A cover is needed for the motor and mains end of a bed-top knee exerciser, 300 a year. X counts from the machine's hip axis (the foot end is negative), Y from the centreline, Z from the bed.
- It encloses a floor tray, symmetrical about Y = 0, with corners at (−694, 66), (−670, 156), (−678, 167), (−804, 167), (−845, 111) and (−852, 70).
- A beam 132 wide and 52 high, with half-round sides and its middle at Z 40, enters from the hip side and ends at X −745. A finger guard on the tray, 136 wide, fills the room beside and under it up to Z 31, just inside the cover. The cover is fitted from above, and held by four 3.5 mm tapping screws that come up through the tray at X −785 and −725, Y ±159.6.
- A 4 mm post travels along the centreline to X −804. Its guards pass at Z 72; the beam's top is at Z 66. Past the beam's end a drip tray, 22 wide and up to Z 65.7, lies under the post's path as far as X −819, and drains into the beam.
- Hipward face: 16 mm holes for a switch (Y −133, Z 39) and a socket (Y −115, Z 20).
- Foot face: mains inlet 44 wide, centred on Y −49, up to Z 50. It sits in a tab of the floor tray, 56 wide and up to Z 56, just inside the cover.
- Top: keypad, 66 mm across, at (−741, −115), with a flat tail.
- Mains inside; spills and disinfectant outside.

At 300 a year, a cover about 200 × 347 mm is vacuum formed to a 3 mm wall and its openings are routed. ABS V0 is chosen because there is mains inside. The walls draft 4° so that the part leaves its tool, and the outer edges are rounded at 8 mm.

The tight place is the middle. The crown's top is at Z 70, so its underside is 1 mm over the beam and the guards pass 2 mm above it. From there the top falls to a gently sloping deck, which gives the keypad a flat seat.

The post's slot is 7.5 mm wide, too narrow for a finger, and ends 10 mm past the post's furthest point. Spills that pass it land on the beam or in the drip tray, which must be in place before the mains is connected. The beam's opening has 1 mm of play and runs down to the rim, so the housing drops on from above. That leaves corners beside the beam's round sides that would pass a finger; the finger guard closes them. The inlet's opening is 52 mm wide and also open below; the tray's tab closes it from behind. A 10 mm hole under the keypad passes its tail. The rim stays 3 mm off the bed. Four ABS blocks, bonded inside the end walls at Y ±173.5 after forming, take the screws from below, so that the mains is reached only with a tool.

The part in CadQuery (millimetres):

```python
"""Foot housing."""

from math import atan2, cos, radians, sin, tan
import cadquery as cq

BEAM_Z = 40
BEAM_R = 26
BEAM_FLAT_Y = 40
BEAM_TOP = BEAM_Z + BEAM_R
SLOT_W = 7.5  # in the beam and in the foot housing: too narrow for a finger
INLET_Y = -49
SHELL_WALL, SHELL_RIM, SHELL_DRAFT, SHELL_EDGE_R, SHELL_CORNER_R = 3, 3, 4, 8, 16
HOUSING_PLAN = [(-687, 68), (-658, 173.5), (-806, 173.5), (-852, 113), (-859, 70)]
HOUSING_CROWN, CROWN_R = [(63, 70), (68, 67), (150, 60), (155, 56.5), (190, 46)], 9  # y, z: a raised middle just over the beam, a deck and a lower rim
KEYPAD_AT = (-741, -115)
KEYPAD_TAIL_Y = 4
KEYPAD_HOLE_D = 10
SWITCH_AT, SOCKET_AT, PANEL_HOLE_D = (-133, 39), (-115, 20), 16  # y, z on the hipward face
BEAM_PLAY = 1
INLET_NOTCH = (52, 52)
HOUSING_SLOT = (-814, -670)  # it ends 10 past the post's nose


def both_halves(half):
    return half + [(x, -y) for x, y in reversed(half)]


def plan(half, radius, inset):
    """A symmetric outline with round corners, drawn in by inset."""
    outline = cq.Wire.makePolygon([(x, y, 0) for x, y in both_halves(half)], close=True)
    outline = outline.fillet2D(radius, outline.Vertices())
    return outline.offset2D(-inset)[0] if inset else outline


def skyline(points, radius, inset):
    """All that lies under a line of points with round corners, drawn in by inset."""
    ends = [(points[-1][0], -50), (points[0][0], -50)]
    outline = cq.Wire.makePolygon([(0, y, z) for y, z in points + ends], close=True)
    corners = [v for v in outline.Vertices() if abs(v.Y) < points[-1][0] - 0.01]
    outline = outline.fillet2D(radius, corners)
    return outline.offset2D(-inset)[0] if inset else outline


def is_crease(edge):
    """Whether the crown meets the walls at this edge."""
    start, end = edge.startPoint(), edge.endPoint()
    along_crown = abs(start.y - end.y) < 0.001 and abs(start.z - end.z) < 0.001 and abs(start.y) < 160
    return min(start.z, end.z) > 1 and not along_crown


def housing_body(inset):
    """The foot housing as a solid: its outside at 0, its forming tool at one wall."""
    walls = (
        cq.Workplane("XY", obj=plan(HOUSING_PLAN, SHELL_CORNER_R, inset))
        .toPending()
        .extrude(85, taper=SHELL_DRAFT)
    )
    crown = skyline([(-y, z) for y, z in reversed(HOUSING_CROWN)] + HOUSING_CROWN, CROWN_R, inset)
    return (
        cq.Workplane("YZ", obj=crown)
        .toPending()
        .extrude(-1000)
        .intersect(walls)
        .edges()
        .filter(is_crease)
        .fillet(SHELL_EDGE_R - inset)
    )


def hole_at(place, d, y=0):
    """A plain hole, sunk along -Z of its place."""
    return cq.Workplane(place).workplane(offset=2).moveTo(0, y).circle(d / 2).extrude(-7)


def arch(x, y, depth, width, top, radius):
    """An opening with round upper corners, open to the floor."""
    return (
        cq.Workplane("YZ", origin=(x, y, 0))
        .center(0, (top - 10) / 2)
        .rect(width, top + 10)
        .extrude(depth)
        .edges("|X and >Z")
        .fillet(radius)
    )


def on_wall(a, b, y, z):
    """The place on the drafted wall over the plan's line a to b, Z outward."""
    along = (cq.Vector(*b) - cq.Vector(*a)).normalized()
    out = cq.Vector(along.y, -along.x)
    lean = radians(SHELL_DRAFT)
    floor = cq.Vector(*a) + along * ((y + out.y * z * tan(lean) - a[1]) / along.y)
    return cq.Plane(
        floor - out * (z * tan(lean)) + cq.Vector(0, 0, z),
        along,
        out * cos(lean) + cq.Vector(0, 0, sin(lean)),
    )


NEAR_FACE = [(x, -y) for x, y in HOUSING_PLAN[1::-1]]
SWITCH, SOCKET = on_wall(*NEAR_FACE, *SWITCH_AT), on_wall(*NEAR_FACE, *SOCKET_AT)
(DECK_Y, DECK_Z), DECK_SLOPE = HOUSING_CROWN[1], atan2(HOUSING_CROWN[1][1] - HOUSING_CROWN[2][1], HOUSING_CROWN[2][0] - HOUSING_CROWN[1][0])
KEYPAD = cq.Plane(
    (*KEYPAD_AT, DECK_Z + (KEYPAD_AT[1] + DECK_Y) * tan(DECK_SLOPE)),
    (1, 0, 0),
    (0, -sin(DECK_SLOPE), cos(DECK_SLOPE)),
)

outside, inside = housing_body(0), housing_body(SHELL_WALL)
below_rim = cq.Workplane("XY", origin=(0, 0, SHELL_RIM)).rect(2000, 1000).extrude(-10)
notch = arch(
    HOUSING_PLAN[0][0] - 15, 0, 30,
    2 * (BEAM_FLAT_Y + BEAM_R + BEAM_PLAY), BEAM_TOP + BEAM_PLAY, BEAM_R + BEAM_PLAY,
)
inlet = arch(HOUSING_PLAN[-1][0] - 2, INLET_Y, 12, *INLET_NOTCH, 5)
slot = (
    cq.Workplane("XY", origin=(sum(HOUSING_SLOT) / 2, 0, BEAM_TOP))
    .slot2D(HOUSING_SLOT[1] - HOUSING_SLOT[0], SLOT_W)
    .extrude(20)
)

housing = (
    outside
    .cut(inside)
    .cut(below_rim)
    .cut(notch)
    .cut(slot)
    .cut(inlet)  # for the mains inlet
    .cut(hole_at(SWITCH, PANEL_HOLE_D))
    .cut(hole_at(SOCKET, PANEL_HOLE_D))
    .cut(hole_at(KEYPAD, KEYPAD_HOLE_D, KEYPAD_TAIL_Y))  # for the keypad's tail
)

result = housing
```
